This dog turns with a robot's turret and strikes a travelling end stop. Heights are from the underside of the turning flange, radii from the turning axis. The flange is 26 mm thick and reaches radius 320 mm; under it, radii beyond 233 mm are free, down to the fixed base, which is at -109 mm up to radius 346 mm and at -25 mm from there on, but for the end stop's track, which is at -22 mm from radius 370 mm on. For the dog the flange has two M16 threads, 290 mm out and 26 mm either side of the dog's middle, and two 20.5 mm through holes for dowels, 283 mm out and 68 mm either side, which the turret closes from above. Outside the flange a gap in the turret's rim, 12° either side of the dog's middle, is open from 0 to 28 mm. The stop's slider begins at radius 342 mm and spans -21.5 to 33.5 mm; its guide bar, at 387 mm, mustn't be touched. An overrun pushes sideways on the dog with about 125 kN and a first peak of 150 kN, from either side. Dust and water reach it. 60 a year are required.

The flange lies in the way at the height where the slider must be struck, so the dog is cranked. A 22 mm foot lies under the flange and a 24 mm tab stands out above it, joined by a neck of full height from radius 322 to 342 mm. The tip ends at 384 mm, short of the bar.

At its root the tab is about 54 mm wide. The first peak at its tip gives 150,000 x 42 / 11,900 = 530 MPa, which C45 wouldn't stand. 42CrMo4, heat treated as sold, does.

The foot fans out to 180 mm so that two 20 mm dowels can stand 136 mm apart and take the blow; two M16 screws hold it up. The dowels' holes are blind in the foot, so they can't drop out. It is sawn from flat bar and milled to half its height from each side, then zinc-plated.

The part in CadQuery (millimetres):

```python
"""Turret dog. The turning axis is z, the flange's underside is at z = 270, and the dog points along +x."""

import cadquery as cq

CLEAR = 17.5  # M16
DOWEL = 20
DOWEL_DEPTH = 15
POINT = 0.3

J1_FLANGE = 270
GRIP = 22
DOG_HEEL, DOG_NECK, DOG_TIP, DOG_TAB = 264, (322, 342), 384, 24
DOG_LOW, DOG_TOP = J1_FLANGE - GRIP, J1_FLANGE + DOG_TAB
DOG_PLAN = [(DOG_HEEL, 90, 10), (312, 90, 20), (335, 28, 12), (DOG_TIP, 23, 4)]  # one half: a fan from the dowels to the tab

dog = (
    cq.Workplane("XY", origin=(0, 0, DOG_LOW))
    .polyline([(x, -y) for x, y, _ in DOG_PLAN] + [(x, y) for x, y, _ in DOG_PLAN[::-1]])
    .close()
    .extrude(DOG_TOP - DOG_LOW)
)
for x, _, radius in DOG_PLAN:
    dog = dog.edges("|Z").filter(lambda e: abs(e.Center().x - x) < 0.1).fillet(radius)

# steps above the heel and below the tab
above_heel = cq.Workplane("XY", origin=(DOG_HEEL - 1, 0, J1_FLANGE)).box(
    DOG_NECK[0] - DOG_HEEL + 1, 200, DOG_TAB + 1, centered=(False, True, False)
)
below_tab = cq.Workplane("XY", origin=(DOG_NECK[1], 0, DOG_LOW - 1)).box(
    DOG_TIP - DOG_NECK[1] + 1, 200, GRIP + 1, centered=(False, True, False)
)
dog = dog.cut(above_heel).cut(below_tab)

# screw holes
screws = (
    cq.Workplane("XY", origin=(290, 0, DOG_LOW))
    .pushPoints([(0, 26), (0, -26)])
    .circle(CLEAR / 2)
    .extrude(GRIP)
)
dog = dog.cut(screws)

# blind reamed dowel holes, with the drill's point at the bottom
drill = DOWEL - 0.5
for y in (68, -68):
    ream = (
        cq.Workplane("XZ", origin=(283, y, J1_FLANGE))
        .polyline([
            (0, -DOWEL_DEPTH - POINT * drill),
            (drill / 2, -DOWEL_DEPTH),
            (DOWEL / 2, -DOWEL_DEPTH),
            (DOWEL / 2, 0),
            (0, 0),
        ])
        .close()
        .revolve(360, (0, 0, 0), (0, 1, 0))
    )
    dog = dog.cut(ream)

result = dog
```
